This piece joins a lifting hoop to the two rods that carry a 130 kg camera lander. It lies on the flat top of a foam float.

Use the middle of its underside as datum, with x to the side. The hoop is 18 mm stainless 316 bar. Its two vertical legs come down at x = ±142 mm and its crown is 259 mm above the datum. Two M8 rods come up through the float at x = ±114.3 mm.

The ship's line can snatch at the crown with 2.8 kN, up to 10° off plumb fore or aft. The foam can bear the piece from below. Float fasteners limit it to 80 mm fore and aft of the datum, and the float is flat to 300 mm either side. It is wet with seawater throughout its life, and hands and slings touch it. The rods connect it to the zinc anode on the lander's aluminium frame, which lasts about twenty dives. We build two a year.

The hoop is 316, so a strap of the same steel can be welded to it. Bare 316 can corrode in the crevices under the strap and round the legs, but in the sea the anode protects it there, so it needs no paint. That holds only if the anode is renewed before its zinc is gone, and the strap is rinsed with fresh water after each dive. I cut it by laser from 10 mm plate, 360 × 45 mm, drill the rod holes, and passivate it after welding.

The legs drop into 18.3 mm holes, which locate them for the weld. The rods pass 9 mm holes, and 14 mm of metal is left between each pair.

In a straight pull each leg lifts 1.4 kN, 27.7 mm outside its rod. That is 39 N·m on a net section of 36 × 10 mm, or 65 MPa. A line 10° off plumb also tips the hoop, and the 45 mm width then bears on the foam. I estimate 120 MPa in all against 205 MPa for annealed 316; a proof load must confirm it.

The ends have 15 mm corners, and the rim is chamfered 0.5 mm for hands and slings.

CAD program (CadQuery, mm):

```python
"""Hoop strap."""

import cadquery as cq

BAR = 25.4
CLEAR = {3: 3.4, 4: 4.5, 5: 5.5, 6: 6.6, 8: 9}
INNER_X = 4.5 * BAR  # from the middle to each rod
EDGE = 0.5  # chamfer round the rim
HOOP_D = 18
HOOP_R = 142
HOOP_STRAP_L, HOOP_STRAP_W, HOOP_STRAP_T = 360, 45, 10

result = (
    cq.Workplane("XY")
    .box(HOOP_STRAP_L, HOOP_STRAP_W, HOOP_STRAP_T, centered=(True, True, False))
    .edges("|Z")
    .fillet(15)
    .faces("|Z")
    .edges()
    .chamfer(EDGE)
    .faces(">Z")
    .workplane(origin=(0, 0, HOOP_STRAP_T))
    .pushPoints([(-HOOP_R, 0), (HOOP_R, 0)])
    .hole(HOOP_D + 0.3)
    .faces(">Z")
    .workplane(origin=(0, 0, HOOP_STRAP_T))
    .pushPoints([(-INNER_X, 0), (INNER_X, 0)])
    .hole(CLEAR[8])
)
```
